Design the floor plate of a 2.8 kg field rover with a 190 mm wheelbase; 20 a year, for dusty ground. Positions are x right, y forward, in mm from the rear axle's middle. M3 screws join it to posts (±69, −16; ±73, 164), motor brackets (±46 and ±57, ±6.5), kingpins (±67, 190), braces (±22.7, 215.3) and a terminal strip (0, −8); 2.9 mm screws hold a 128 mm wide battery box (±56, 80 and 152), and an M4 screw an air probe (39, 209). A steering servo, 40.4 × 20 with holes 49.5 × 10, hangs through it, output at (0, 190), body forward. A key must reach screws below (±63, 168), and a motor plug passes at (−18, 4). Leads run beside the box. Tyres 65 × 26, centred at x = ±89, rise 1 mm above the plate's underside at mid-tread and 0.1 mm at 10 mm to either side, where the shoulders round off; the front pair steers 30° about the kingpins.

Everything here meets one plane, so a flat laser-cut plate does the job, and all the hole positions come from one cut. I use 1.9 mm 5052-H32. If the rover's whole weight hung midway between the axles, bending would be 27.5 × 190 / 4 = 1,300 N mm, or about 14 MPa over the 160 mm width.

The outline follows the tyres. It is 75 mm from the centreline at the rear wheels and widens to 84 mm between the axles, which leaves a shelf for leads beside the box. At the front it draws in to 70 and 72 mm, because a tyre at 30° swings its top in to about 76 mm.

The servo's window is 41 × 20.6 mm, 0.3 mm clear all round, with a notch for its lead. Two 6.5 mm holes let a key through to the tie-rod screws, and a 30 × 12 mm slot passes the motor plug.

CAD program (FreeCAD, mm):

```python
"""Lower deck."""

import math
import FreeCAD as App
import Part
from FreeCAD import Vector

SHEET = 1.9
M3_CLEAR, M4_CLEAR = 3.4, 4.5
WHEELBASE = 190
POST_D = 6.35
DECK_POSTS = [(-69, -16), (69, -16), (-73, 164), (73, 164)]
DECK_REAR = -26
LOWER_EDGE = [(75, DECK_REAR, 5), (75, 30, 40), (84, 128, 40), (84, 154, 8), (76, 168, 4), (70, 171, 3), (70, 182, 6), (72, 186, 6), (72, 202, 10), (48, 235, 12)]  # right half: x, y, corner radius
WIRE_SLOT = (12, 30)
LOWER_WIRE_SLOT = (-18, 4)
BRACKET_HOLES = [(x, y) for x in (57, 46) for y in (-6.5, 6.5)]  # in the deck, right side
SERVO_L, SERVO_W, SERVO_AX = 40.4, 20, 10.1
SERVO_MID = SERVO_AX - SERVO_L / 2
SERVO_HOLES = [(SERVO_MID + x, y) for x in (-49.5 / 2, 49.5 / 2) for y in (-5, 5)]
KINGPIN_X = 67
ARM_BALL = (-4, -22)
STEER_STOP = 28
BRACE_RADIUS = 34
NOSE_W = 10
BRACE_ANGLE = math.radians(STEER_STOP) + math.asin((NOSE_W + POST_D) / 2 / BRACE_RADIUS)
BRACES = [(s * BRACE_RADIUS * math.sin(BRACE_ANGLE), BRACE_RADIUS * math.cos(BRACE_ANGLE)) for s in (-1, 1)]  # from the middle of the front axle
BOX_Y = 116
BOX_COLUMNS = [(x, y) for x in (-56, 56) for y in (-36, 36)]
STRIP_AT = (0, -8)
PROBE_AT = (39, 209)


def rounded_plate(corners):
    """Plate with the given corners: x, y, corner radius."""
    arcs = []
    for i, (x, y, r) in enumerate(corners):
        p = Vector(x, y, 0)
        before = (Vector(*corners[i - 1][:2], 0) - p).normalize()
        after = (Vector(*corners[(i + 1) % len(corners)][:2], 0) - p).normalize()
        half = before.getAngle(after) / 2
        t = r / math.tan(half)
        middle = p + (before + after).normalize() * (r / math.sin(half) - r)
        arcs.append((p + before * t, middle, p + after * t))
    edges = []
    for i, arc in enumerate(arcs):
        edges.append(Part.Arc(*arc).toShape())
        edges.append(Part.makeLine(arc[2], arcs[(i + 1) % len(arcs)][0]))
    return Part.Face(Part.Wire(edges)).extrude(Vector(0, 0, SHEET))


def rounded_rectangle(x, y, length, width, r):
    a, b = length / 2, width / 2
    return rounded_plate([(x - a, y - b, r), (x + a, y - b, r), (x + a, y + b, r), (x - a, y + b, r)])


def deck_outline(right_half):
    return rounded_plate(right_half + [(-x, y, r) for x, y, r in reversed(right_half)])


def hole(x, y, d):
    return Part.makeCylinder(d / 2, SHEET + 2, Vector(x, y, -1))


def servo_window():
    """Window, lead notch and ear holes of a standard servo."""
    window = rounded_rectangle(SERVO_MID, 0, SERVO_L + 0.6, SERVO_W + 0.6, 1)
    notch = rounded_rectangle(SERVO_AX, 0, 3.6, 4.4, 1)
    return [window.fuse(notch).removeSplitter()] + [hole(x, y, M3_CLEAR) for x, y in SERVO_HOLES]


def wire_slot(x, y):
    r = WIRE_SLOT[0] / 2
    h = WIRE_SLOT[1] / 2 - r
    a, b = Vector(x + r, y + h, 0), Vector(x - r, y + h, 0)
    c, d = Vector(x - r, y - h, 0), Vector(x + r, y - h, 0)
    wire = Part.Wire([
        Part.Arc(a, Vector(x, y + h + r, 0), b).toShape(),
        Part.makeLine(b, c),
        Part.Arc(c, Vector(x, y - h - r, 0), d).toShape(),
        Part.makeLine(d, a),
    ])
    return Part.Face(wire).extrude(Vector(0, 0, SHEET))


BRACKET_SCREWS = [(s * x, y) for s in (-1, 1) for x, y in BRACKET_HOLES]
KINGPINS = [(-KINGPIN_X, WHEELBASE), (KINGPIN_X, WHEELBASE)]
BRACE_FEET = [(x, WHEELBASE + y) for x, y in BRACES]
BOX_SCREWS = [(x, BOX_Y + y) for x, y in BOX_COLUMNS]

deck = deck_outline(LOWER_EDGE)

cuts = [hole(x, y, M3_CLEAR) for x, y in DECK_POSTS + BRACKET_SCREWS + KINGPINS + BRACE_FEET + BOX_SCREWS + [STRIP_AT]]
cuts.append(hole(*PROBE_AT, M4_CLEAR))
servo_place = App.Placement(Vector(0, WHEELBASE, 0), App.Rotation(Vector(0, 0, 1), -90))
cuts += [s.transformed(servo_place.toMatrix()) for s in servo_window()]
cuts += [hole(s * (KINGPIN_X + ARM_BALL[0]), WHEELBASE + ARM_BALL[1], 6.5) for s in (-1, 1)]  # for screw and key of the tie rods
cuts.append(wire_slot(*LOWER_WIRE_SLOT))  # for the left motor's plug

result = deck.cut(cuts).removeSplitter()
Part.show(result)
```
